Please design one clevis for all six lift cylinders of a walking robot; 120 a year. It stands on a post and holds a link. On four posts it is fixed, on two it turns.

Datum: the post's top, on its axis.
- Post: 40.5 mm across. Below the top it offers either a 20.02 mm bore or bearings with 20 mm bore, 21.5 mm deep in both cases, with open space 28.5 mm wide underneath. On turning posts the datum is the top of a 31 mm ring, which lies on the upper bearing and turns with the clevis; the post itself ends 0.3 mm lower.
- On fixed posts a 3 mm dowel stands up 5 mm at 15.5 mm radius, 37° from the x axis.
- Link: 12.2 mm thick over its bushes, end radius 10 mm, on a 6 mm pin along y at 23.2 mm height that grips 26 mm. On turning posts a 3 mm dowel 7.7 mm above that pin locks it upright.
- Two 3 mm hoses come up the post and leave under the link.

Worst load: 314 N level, 66.7 mm up.

One piece for both kinds of post means carrying both dowel holes everywhere. That costs two drillings and saves a second part.

A spigot suits bore and bearings alike. At 19.99 mm it slides into either. It runs 21.5 mm to a groove for a 20 mm circlip, which is snapped on in the open space below. The load bends it with 314 N × 66.7 mm = 21 N m. With a 10 mm bore for the hoses that is 28 MPa, so 6061 does it. I mill the fork from a block and turn the spigot afterwards.

The gap is 12.4 mm, 0.2 mm more than the link, between 6.8 mm cheeks. The fork's floor lies at 7.5 mm. The link's end comes down to 13.2 mm, so 5.7 mm remain for the hoses, and the bore's mouth is eased for their bend. The post's dowel enters under a cheek, where the metal is thickest. Its hole is 6 mm deep, 1 mm more than the dowel stands up. At 5 mm, a dowel that stands 0.2 mm proud would lift the clevis off its seat and keep the circlip out of its groove.

The part in FreeCAD (millimetres):

```python
"""Clevis."""

import math
import FreeCAD as App
import Part
from FreeCAD import Vector

LEAD = 0.4  # lead-in of bores and shaft ends
BEARING_BORE = 20
DOWEL_D = 3
DOWEL_L = 10
CLEVIS_L, CLEVIS_W, CLEVIS_GAP, CLEVIS_FLOOR, CLEVIS_PIN_H = 33, 26, 12.4, 7.5, 23.2
CLIP_GROOVE = 19
CLIP_SLOT = 1.3
CLIP_EDGE = 2
SPIGOT_D, SPIGOT_SEAT_L, SPIGOT_BORE, SPIGOT_MOUTH = BEARING_BORE - 0.01, 21.5, 10, 11.8  # g6
SPIGOT_L = SPIGOT_SEAT_L + CLIP_SLOT + CLIP_EDGE
CLEVIS_DOWEL_R, CLEVIS_DOWEL_ANGLE = 15.5, 37
LINK_DOWEL_AT = 7.7
MIDDLE_PIN_D = 6
Y = Vector(0, 1, 0)
Z = Vector(0, 0, 1)


def polar(r, angle):
    return Vector(r * math.cos(math.radians(angle)), r * math.sin(math.radians(angle)), 0)


def hole(at, along, d, depth):
    """A hole at one point."""
    return Part.makeCylinder(d / 2, depth, at, along)


def cone(at, along, d, small):
    """A 90 degree countersink or lead-in."""
    return Part.makeCone(d / 2, small / 2, (d - small) / 2, at, along)


def section(points):
    """Half section of a turned piece from (diameter, z)."""
    return Part.Face(Part.makePolygon([Vector(d / 2, 0, z) for d, z in points + points[:1]]))


CLEVIS_DOWEL = polar(CLEVIS_DOWEL_R, CLEVIS_DOWEL_ANGLE)
SPIGOT_OUTSIDE = [(SPIGOT_D - 2 * LEAD, -SPIGOT_L), (SPIGOT_D, LEAD - SPIGOT_L), (SPIGOT_D, CLIP_EDGE - SPIGOT_L), (CLIP_GROOVE, CLIP_EDGE - SPIGOT_L),
                  (CLIP_GROOVE, -SPIGOT_SEAT_L), (SPIGOT_D, -SPIGOT_SEAT_L), (SPIGOT_D, 0)]

r, front = CLEVIS_L / 2, -CLEVIS_W / 2
low_left, low_right = Vector(-r, front, 0), Vector(r, front, 0)
left, right = Vector(-r, front, CLEVIS_PIN_H), Vector(r, front, CLEVIS_PIN_H)
top = Vector(0, front, CLEVIS_PIN_H + r)
profile = Part.Wire([
    Part.LineSegment(low_left, low_right).toShape(),
    Part.LineSegment(low_right, right).toShape(),
    Part.Arc(right, top, left).toShape(),
    Part.LineSegment(left, low_left).toShape(),
])
clevis = Part.Face(profile).extrude(Y * CLEVIS_W)
clevis = clevis.cut(Part.makeBox(CLEVIS_L, CLEVIS_GAP, 2 * CLEVIS_L, Vector(-CLEVIS_L / 2, -CLEVIS_GAP / 2, CLEVIS_FLOOR)))
spigot = section(SPIGOT_OUTSIDE + [(0, 0), (0, -SPIGOT_L)]).revolve(Vector(0, 0, 0), Z, 360)
clevis = clevis.fuse(spigot).removeSplitter()
clevis = clevis.cut([
    hole(Vector(0, 0, -SPIGOT_L), Z, SPIGOT_BORE, SPIGOT_L + CLEVIS_FLOOR),
    cone(Vector(0, 0, CLEVIS_FLOOR), -Z, SPIGOT_MOUTH, SPIGOT_BORE),
    hole(Vector(0, CLEVIS_W / 2, CLEVIS_PIN_H), -Y, MIDDLE_PIN_D, CLEVIS_W),
    hole(Vector(0, CLEVIS_W / 2, CLEVIS_PIN_H + LINK_DOWEL_AT), -Y, DOWEL_D, CLEVIS_W),
    hole(CLEVIS_DOWEL, Z, DOWEL_D, DOWEL_L / 2 + 1),  # half the dowel stands in the post; the rest must not touch the hole's end
])

result = clevis.removeSplitter()
Part.show(result)
```
